- Lets the pad frame of a vacuum glass lifter turn on a fixed vertical spindle.
- Heights are from the underside of the frame's floor plate. That plate is 8 mm thick and can be tapped; the frame's top is at +75.
- Two tapered roller bearings, 35 x 62 x 18 with cups 14 mm long, lie at +8 to +26 and +50 to +68. Their cup backs face each other and need a shoulder of 55 mm bore.
- A 45 x 62 x 7 shaft seal lies above them, with its top at +76.
- A locking disc lies on top at +76, on eight M6 screws on a 76 mm circle. It brings up to 245 N m.
- An air swivel closes the bottom with a 61.87 mm spigot and four M5 screws on a 76 mm circle.
- Load: 5.3 kN, hanging from the frame, or sideways when the pane is upright.
- Room: a radius of 85 mm inside the frame and of 100 mm below it.
- 120 a year.

The bearing seats must stay round and in line, so the hub is turned as a separate piece and screwed into the finished frame. It is S355 bar, with both 61.97 mm seats cut in one chucking for a press fit. Between them a land 24 mm long with a 55 mm bore carries both cups, and a drift can still reach them.

The barrel is 90 mm in diameter. That leaves a 14 mm wall, so an M6 thread on the 76 mm circle has 4 mm of steel on either side. The same circle takes the M5 threads underneath.

A flange of 124 x 8 mm lies below the frame's floor. While the pane lies level, the hanging frame presses down on it, so the eight M6 screws, on a 108 mm circle, don't carry the pane's weight. They pass through 6.6 mm holes into the floor plate. With the pane upright they must hold it by friction: 5.3 kN sideways and 245 N m make up to 5300 / 8 + 245 / (8 x 0.054) = 1230 N at one screw. So they are class 12.9, tightened to 16 N m: about 15 kN each, which holds 1500 N at a friction of 0.1.

The hub is 84 mm long and is zinc-plated, except on the seats.

CAD program (CadQuery, mm):

```python
"""Hub.

z = 0 is the flange's underside, 8 mm below the underside of the frame's floor plate.
The constants ARM_Z, FRAME_LOW to FRAME_TOP, BEARING_Z, HUB_TOP and HUB_Z are heights from the glass, which lies 40 mm below the underside of that plate.
"""

import math
import cadquery as cq

CLEARANCE = {3: 3.4, 4: 4.5, 5: 5.5, 6: 6.6, 8: 9, 10: 11}      # holes for screws, ISO 273 medium
ARM = 60
ARM_Z = 78
TOP_T = 5
FLOOR_T = 8
SOCKET = 62
FRAME_LOW = ARM_Z - ARM / 2
FRAME_UNDER, FRAME_HIGH = FRAME_LOW - FLOOR_T, FRAME_LOW + SOCKET
FRAME_TOP = FRAME_HIGH + TOP_T
BEARING_T = 18
BEARING_Z = (48, 90)
CUP_SEAT = 61.97
HUB_D = 90
HUB_TOP = FRAME_TOP + 1
ABUTMENT_D = 55
HUB_FLANGE, HUB_FLANGE_T, HUB_SCREW_R, HUB_SCREWS = 124, 8, 54, 8      # the frame lies on this flange
HUB_Z = FRAME_UNDER - HUB_FLANGE_T
SWIVEL_SCREW_R = 38
SWIVEL_SCREW_DEEP = 14
NOTCHES = 8
INDEX_SCREW_R = 38
INDEX_SCREW_DEEP = 16


def half_section(corners):
    """The half section (r, z) of a round piece."""
    return cq.Workplane("XZ").polyline(corners).close()


def polar(r, degrees, centre=(0, 0)):
    return centre[0] + r * math.cos(math.radians(degrees)), centre[1] + r * math.sin(math.radians(degrees))


def point_of(d, angle=118):
    """Height of a drill's point."""
    return d / 2 / math.tan(math.radians(angle / 2))


def drilled(d, depth, thread=0, thread_depth=0, angle=118):
    """A blind hole down from z = 0, with its drill point and its thread."""
    mouth = [(thread / 2, 0), (thread / 2, -thread_depth), (d / 2, -thread_depth)] if thread else [(d / 2, 0)]
    corners = [(0, 0), *mouth, (d / 2, -depth), (0, -depth - point_of(d, angle))]
    return half_section(corners).revolve(360, (0, 0), (0, 1))


def bolt_circle(r, count, half_step=0.5):
    return [polar(r, (k + half_step) * 360 / count) for k in range(count)]


HUB_H = HUB_TOP - HUB_Z
LAND = (BEARING_Z[0] + BEARING_T - HUB_Z, BEARING_Z[1] - HUB_Z)      # the two cups sit against it
THREAD_RUNOUT = 3
SWIVEL_SCREWS = bolt_circle(SWIVEL_SCREW_R, 4, 0)


def hub_outside():
    flange, r = HUB_FLANGE / 2, HUB_D / 2
    return [(flange - 1, 0), (flange, 1), (flange, HUB_FLANGE_T), (r, HUB_FLANGE_T), (r, HUB_H - 1), (r - 1, HUB_H)]


def hub_inside():
    seat, land = CUP_SEAT / 2, ABUTMENT_D / 2
    return [(seat + 1, HUB_H), (seat, HUB_H - 1), (seat, LAND[1]), (land, LAND[1]), (land, LAND[0]), (seat, LAND[0]), (seat, 1), (seat + 1, 0)]


hub = half_section(hub_outside() + hub_inside()).revolve(360, (0, 0), (0, 1))
hub = hub.cut(
    cq.Workplane("XY")
    .pushPoints(bolt_circle(HUB_SCREW_R, HUB_SCREWS))
    .circle(CLEARANCE[6] / 2)
    .extrude(HUB_FLANGE_T)
)

index_hole = drilled(5, INDEX_SCREW_DEEP, 6, INDEX_SCREW_DEEP - THREAD_RUNOUT)
for x, y in bolt_circle(INDEX_SCREW_R, NOTCHES):
    hub = hub.cut(index_hole.translate((x, y, HUB_H)))

swivel_hole = drilled(4.2, SWIVEL_SCREW_DEEP, 5, SWIVEL_SCREW_DEEP - THREAD_RUNOUT).rotate((0, 0, 0), (1, 0, 0), 180)
for x, y in SWIVEL_SCREWS:
    hub = hub.cut(swivel_hole.translate((x, y, 0)))

result = hub
```
